Inside a drone's camera gimbal, one motor rolls a yoke about the fore-and-aft axis. You design the yoke's rear member. The datum is the camera ball's centre.

The ball has a 45 mm radius and tilts freely in front of this part. The roll motor's face is 54 mm behind the centre, with four M2.5 threads, 6.5 mm deep, on an 8 mm radius at 45°, and a 7 mm hollow shaft. The yoke's two side pieces bear on this part at 25 mm left and right. Each is fixed by two 2.9 mm thread-forming screws, 50 mm behind the centre and 8 mm above and below it, reaching 9 mm in.

Leads of 1.5 mm come out of the shaft, two to one side and three to the other, and must reach the side pieces without touching the ball. Motor peak 0.1 N·m, shocks 3 g. 100 a year.

Only 9 mm lie between ball and motor, and screws, heads and leads must share them. I make a bar 50 mm long, 26 mm high and 8 mm thick, whose front clears the ball by 1 mm. It is printed in PA12, since a mould for 100 small bars makes no sense, and nylon takes thread-forming screws directly.

A groove 5.4 mm wide and 5 mm deep runs the full length of the front. It takes the leads from a 7 mm centre hole out to both sides, sunk below the surface. The motor screws enter from the front with their heads in 4 mm recesses, leaving 4 mm of nylon under each head.

The ends have 2.3 mm pilot holes 11 mm deep, 2 mm deeper than the screws reach. In the bar's middle plane they keep nearly 3 mm of wall on each side.

CAD program (build123d, mm):

```python
"""Roll bridge."""

import math
from build123d import *

HEAD_HALF = 24
GIMBAL_SCREW_R = 8
GIMBAL_BORE = 7
BRIDGE_Y = (46, 54)
BRIDGE_H = 26
CHEEK_GAP = 1
LEAD_GROOVE = (5.4, 5)
X, Y, Z = Vector(1, 0, 0), Vector(0, 1, 0), Vector(0, 0, 1)
ADD = Mode.ADD
CUT = Mode.SUBTRACT
STANDING = (Align.CENTER, Align.CENTER, Align.MIN)
CLEAR = {2.2: 2.5, 2.5: 2.9, 2.9: 3.3, 3: 3.4, 4: 4.5}  # clearance holes by screw
PILOT = {2.2: 1.75, 2.9: 2.3}  # pilot holes of the thread-forming screws


def sin(degrees):
    return math.sin(math.radians(degrees))


def cos(degrees):
    return math.cos(math.radians(degrees))


def polar(r, angle):
    return (r * cos(angle), r * sin(angle))


def ring(r, count, start=0):
    return [polar(r, start + 360 * i / count) for i in range(count)]


def anticlockwise(points):
    area = sum(a[0] * b[1] - b[0] * a[1] for a, b in zip(points, points[1:] + points[:1]))
    return points if area > 0 else points[::-1]


def outline(points, plane=Plane.XY, radius=0):
    with BuildSketch(plane) as sketch:
        Polygon(*anticlockwise(list(points)), align=None)
        if radius:
            fillet(sketch.vertices(), radius)
    return sketch.sketch


def rod(starts, d, length, along=Z, mode=ADD):
    with Locations(*[Plane(start, z_dir=along) for start in starts]):
        Cylinder(d / 2, length, align=STANDING, mode=mode)


def bore(starts, d, length, along=Z):
    rod(starts, d, length, along, CUT)


def slab(xs, ys, zs, radius=0, mode=ADD):
    points = [(xs[0], ys[0]), (xs[1], ys[0]), (xs[1], ys[1]), (xs[0], ys[1])]
    extrude(outline(points, Plane.XY.offset(min(zs)), radius), abs(zs[1] - zs[0]), mode=mode)


def span(width, middle=0):
    return (middle - width / 2, middle + width / 2)


GIMBAL_SCREWS = ring(GIMBAL_SCREW_R, 4, 45)
CHEEK_X = HEAD_HALF + CHEEK_GAP
CHEEK_SCREWS = [(sum(BRIDGE_Y) / 2, z) for z in (-8, 8)]

with BuildPart() as bridge:
    slab(span(2 * CHEEK_X), BRIDGE_Y, span(BRIDGE_H))
    slab(span(2 * CHEEK_X), (BRIDGE_Y[0], BRIDGE_Y[0] + LEAD_GROOVE[1]), span(LEAD_GROOVE[0]), mode=CUT)
    bore([(0, BRIDGE_Y[0], 0)], GIMBAL_BORE, 10, Y)
    bore([(x, BRIDGE_Y[0], z) for x, z in GIMBAL_SCREWS], CLEAR[2.5], 10, Y)
    bore([(x, BRIDGE_Y[0], z) for x, z in GIMBAL_SCREWS], 5, 4, Y)
    for side in (-1, 1):
        bore([(side * CHEEK_X, y, z) for y, z in CHEEK_SCREWS], PILOT[2.9], 11, X * -side)

result = bridge.part
```
